- Joins a soft, air-driven finger to a gripper's arm and feeds it with air.
- Datum: the arm bolt's axis, above the finger's middle; X outward, Z up.
- Along X runs a metal sleeve, 9 mm across. Its 12 mm head holds the cap at X = 18; a flat gasket, 31 × 18 mm, its round ends centred on sleeve and air tube, seals at X = −18.
- An air tube, 8 mm across, enters at Y = 13 and reaches 10.4 mm in.
- The finger's rubber flange, 27 × 45 mm, presses up at Z = −11. Its opening is 18 × 36 mm, with corner radii of 2 mm toward the hub and 9 mm outward.
- A metal collar below, 36 × 66 mm, squeezes the flange. It has M3 threads at Y = ±28.
- 0.7 bar and vacuum. The opening's thin rubber must not fold inward.
- Above unwrapped bread, wiped daily. 12,000 a year.

Two parallel bores, an air way and a flange seat in one piece suit a moulding, and 12,000 a year pay for the tool. White acetal slides well on sleeve and tube, takes up little water and shows dirt.

A 3 mm plate, 36 × 66 mm, covers the collar, with 3.4 mm holes for its screws. On it stand two tunnels, for sleeve and tube. They are hollowed to bring most walls to between 2 and 3 mm, which limits sink marks, and the cores draw toward the hub with 0.6° of draft. A 2.5 mm end wall remains, in which the sleeve's 9.2 mm bore is guided. A thin rib backs the air tube from below.

The gasket must shut the sleeve's hollow, and reaches 9 mm from the bolt's axis. So the hollow's floor lies at Z = −7.5, and its lower corners have a radius of 6.5 mm: it reaches 7.5 mm, and ends at least 1.4 mm inside the gasket's edge. With a floor at Z = −8.5 and corners of 2.5 mm it would reach 9.9 mm at −Y, and leave a slit up to 0.9 mm wide, where crumbs and water get in above the bread and no cloth reaches. The price is up to 6 mm of acetal below the round corners. It shrinks by about 2%, so the flange's seat may sink there by some 0.1 mm, which the squeezed rubber takes up.

A 4 mm hole at Y = 11 leads from the tube's chamber down into the finger. Round it a hollow spigot, 5 mm long with a 1.5 mm wall, fits inside the finger's opening and backs the rubber, also under vacuum.

CAD program (CadQuery, mm):

```python
"""Finger cap."""

import math
import cadquery as cq

CLEARANCE = {2: 2.4, 2.5: 2.9, 3: 3.4, 4: 4.5, 5: 5.5, 6: 6.6, 8: 9}
AIR_D = 4
AIR_OFFSET = 13
ARM_D = 18
ARM_PLAY = 0.2
AIR_TUBE_D = 8
SLEEVE_D = 9
FINGER_CAP, FINGER_CAP_PLATE, FINGER_CAP_DROP, FINGER_CAP_WALL = (36, 66), 3, 11, 2.5
COLLAR_SCREWS = 56
FINGER_WALL = 2
FINGER_SPIGOT, FINGER_SPIGOT_WALL, FINGER_PORT = 5, 1.5, 11
FINGER_ROOT = (22, 40)
FINGER_ROUNDS = (4, 11)


def cos(angle):
    return math.cos(math.radians(angle))


def sin(angle):
    return math.sin(math.radians(angle))


def tan(angle):
    return math.tan(math.radians(angle))


def level(z, up=1):
    return cq.Plane(origin=(0, 0, z), xDir=(1, 0, 0), normal=(0, 0, up))


def finger_cap_body():
    """Plate, two tunnels, and the spigot that backs the finger's flange. The origin lies on the bolt's axis, above the middle of the finger; X points outward."""
    depth, width = FINGER_CAP
    body = (
        cq.Workplane(level(-FINGER_CAP_DROP))
        .rect(depth, width)
        .extrude(FINGER_CAP_PLATE)
        .edges("|Z")
        .fillet(10)
    )
    for y, r in ((0, ARM_D / 2), (AIR_OFFSET, ARM_D / 2 - 2)):
        foot = r + FINGER_CAP_DROP * tan(2)
        tunnel = (
            cq.Workplane("YZ")
            .moveTo(y + r * cos(2), r * sin(2))
            .threePointArc((y, r), (y - r * cos(2), r * sin(2)))
            .lineTo(y - foot, -FINGER_CAP_DROP)
            .lineTo(y + foot, -FINGER_CAP_DROP)
            .close()
            .extrude(depth / 2, both=True)
        )
        body = body.union(tunnel)

    under = cq.Workplane(level(-FINGER_CAP_DROP, -1))
    spigot = under.placeSketch(finger_root(FINGER_WALL - 0.1)).extrude(FINGER_SPIGOT, taper=1)
    hollow = under.placeSketch(finger_root(FINGER_WALL + FINGER_SPIGOT_WALL)).extrude(FINGER_SPIGOT, taper=-1)
    return body.union(spigot).cut(hollow)


def finger_cap_bores():
    """The bores for sleeve and air tube, drawn toward the hub. Their mouths end inside the gasket's edge."""
    depth, tube = FINGER_CAP[0], (AIR_TUBE_D + ARM_PLAY) / 2
    bores = cq.Workplane("YZ").circle((SLEEVE_D + ARM_PLAY) / 2).extrude(depth / 2, both=True)
    for y, r, drop, corner in ((0, 6.8, 7.5, 6.5), (AIR_OFFSET, tube + 0.1, 7.2, 2.5)):
        tunnel = (
            cq.Workplane("YZ", origin=(-depth / 2, y, 0))
            .moveTo(r, 0)
            .threePointArc((0, r), (-r, 0))
            .lineTo(-r, corner - drop)
            .tangentArcPoint((corner, -corner))
            .lineTo(r - corner, -drop)
            .tangentArcPoint((corner, corner))
            .close()
            .extrude(depth - FINGER_CAP_WALL, taper=0.6)
        )
        bores = bores.union(tunnel)
    rib = (
        cq.Workplane(cq.Plane(origin=(depth / 2, AIR_OFFSET, -tube + 0.2), xDir=(0, 1, 0), normal=(-1, 0, 0)))
        .center(0, FINGER_CAP_DROP / 2)
        .rect(2, FINGER_CAP_DROP)
        .extrude(depth, taper=0.6)
    )
    return bores.cut(rib)


COLLAR_POINTS = [(0, side * COLLAR_SCREWS / 2) for side in (1, -1)]


def make_finger_cap():
    screws = (
        cq.Workplane(level(-FINGER_CAP_DROP))
        .pushPoints(COLLAR_POINTS)
        .circle(CLEARANCE[3] / 2)
        .extrude(FINGER_CAP_PLATE)
    )
    port = cq.Solid.makeCone(
        AIR_D / 2 + 0.2, AIR_D / 2, FINGER_CAP_DROP, pnt=cq.Vector(0, FINGER_PORT, -FINGER_CAP_DROP)
    )
    return finger_cap_body().cut(finger_cap_bores()).cut(screws).cut(cq.Workplane(obj=port))


def finger_root(inset=0):
    """The finger's outline: a flat gripping side and a well-rounded back."""
    front, back = [max(radius - inset, 0.5) for radius in FINGER_ROUNDS]
    return (
        cq.Sketch()
        .rect(FINGER_ROOT[0] - 2 * inset, FINGER_ROOT[1] - 2 * inset)
        .vertices("<X")
        .fillet(front)
        .reset()
        .vertices(">X")
        .fillet(back)
        .reset()
    )


result = make_finger_cap()
```
